- Lets the oil out of a hydraulic tank from below.
- The tank's floor is 6.35 mm steel with a 22 mm hole. The part is welded under it, on the same axis.
- It takes a standard screw plug, M18 x 1.5 to ISO 9974: 12 mm of thread, and a seal that needs a flat face at least 23 mm across.
- The tank stands on a deck plate with a 130 mm wide opening at this place.
- Pressure: the oil is 0.35 bar above the sea around it.
- Outside is seawater.
- One per machine, six machines a year.

A 6.35 mm floor holds only four turns of M18 x 1.5, and welding near the plug's seat would distort it. A separate boss solves both.

It is a slice of 48 mm round bar, 15.9 mm long, tapped right through. The plug's 12 mm of thread engages fully and ends short of the floor. A sawn face is too rough for the seal, so the slice is sawn 1 mm over length, and one chucking in the lathe faces the seat, drills and taps; that also keeps the seat square to the thread. At six a year, this is all it takes.

The diameter leaves 13 mm of overlap round the hole in the floor for a fillet weld. Below, the seal's 23 mm seat has more than 12 mm of metal outside it. The boss passes through the deck's opening with about 40 mm to spare on each side, enough for a socket key and a drain funnel.

S355 matches the tank for welding and is painted with it, with the thread and the seal's 23 mm seat masked. Both are greased before the plug goes in, so that seawater does not rust the bare seat from the plug's rim inward.

The part in CadQuery (millimetres):

```python
"""Drain boss."""

import cadquery as cq

T16 = 15.88
BIG_PORT = 18
SUMP_BOSS_D = 48

result = (
    cq.Workplane("XY")
    .circle(SUMP_BOSS_D / 2)
    .circle(BIG_PORT / 2)
    .extrude(T16)
)
```
